Six a year are needed of a beam that holds a gear rack along the last 1,200 mm of a welded machine bed. Heights count from the tops of its two supports, 10 mm plates that stand 125 mm from either end. A 40 mm wide seat bar, 19.5 mm thick, lies along the beam's centre line and carries the 29 mm high rack. A pinion drives a carriage along it with up to 4 kN at 20° pressure angle, so it also pushes the rack sideways with 1.5 kN. The rack should give way by less than 0.1 mm, or the backlash of 0.2 mm grows noticeably. On the pinion's side a turning screw head leaves 50 mm from the centre line. The beam is up to 130 mm high.

The sideways push decides the section, not the drive force, which runs along the beam. A flat bar on edge would be weak in just that direction, and an open channel would twist, since the push acts at the rack, well above the beam's middle. A closed section resists both.

I take S235 hollow section 80 × 120 × 6, sawn square at 1,200 mm. Sideways its second moment is 2.15 × 10⁶ mm⁴, so 1.5 kN in the middle of the 950 mm span bends it by about 0.06 mm. Twist adds roughly 0.01 mm at the rack. That keeps within 0.1 mm.

Half the width is 40 mm, which leaves 10 mm to the limit beside the screw head. The flat top takes the 40 mm seat bar with room for a weld along each side. The beam itself needs no machining.

The part in FreeCAD (millimetres):

```python
"""Short rack beam. It runs along z from one end; y is up from the section's middle, so the supports' tops are at y = -60."""

import math

import FreeCAD as App
import Part
from FreeCAD import Vector


def rounded_rectangle(width, height, radius):
    """Face in the XY plane, centred on the origin."""
    x, y = width / 2, height / 2
    k = radius * (1 - math.sqrt(0.5))
    edges = [
        Part.LineSegment(Vector(-x + radius, -y, 0), Vector(x - radius, -y, 0)),
        Part.Arc(Vector(x - radius, -y, 0), Vector(x - k, -y + k, 0), Vector(x, -y + radius, 0)),
        Part.LineSegment(Vector(x, -y + radius, 0), Vector(x, y - radius, 0)),
        Part.Arc(Vector(x, y - radius, 0), Vector(x - k, y - k, 0), Vector(x - radius, y, 0)),
        Part.LineSegment(Vector(x - radius, y, 0), Vector(-x + radius, y, 0)),
        Part.Arc(Vector(-x + radius, y, 0), Vector(-x + k, y - k, 0), Vector(-x, y - radius, 0)),
        Part.LineSegment(Vector(-x, y - radius, 0), Vector(-x, -y + radius, 0)),
        Part.Arc(Vector(-x, -y + radius, 0), Vector(-x + k, -y + k, 0), Vector(-x + radius, -y, 0)),
    ]
    return Part.Face(Part.Wire([e.toShape() for e in edges]))


def box_section(width, height, wall):
    """Rectangular hollow section, EN 10219."""
    outer = rounded_rectangle(width, height, 2 * wall)
    inner = rounded_rectangle(width - 2 * wall, height - 2 * wall, wall)
    return outer.cut(inner).Faces[0]


SHORT_MODULE = 1200  # length of this rack beam
RACK_BEAM = (80, 120, 6)


def make_rack_beam(length):
    return box_section(*RACK_BEAM).extrude(Vector(0, 0, length))


result = make_rack_beam(SHORT_MODULE)
Part.show(result)
```
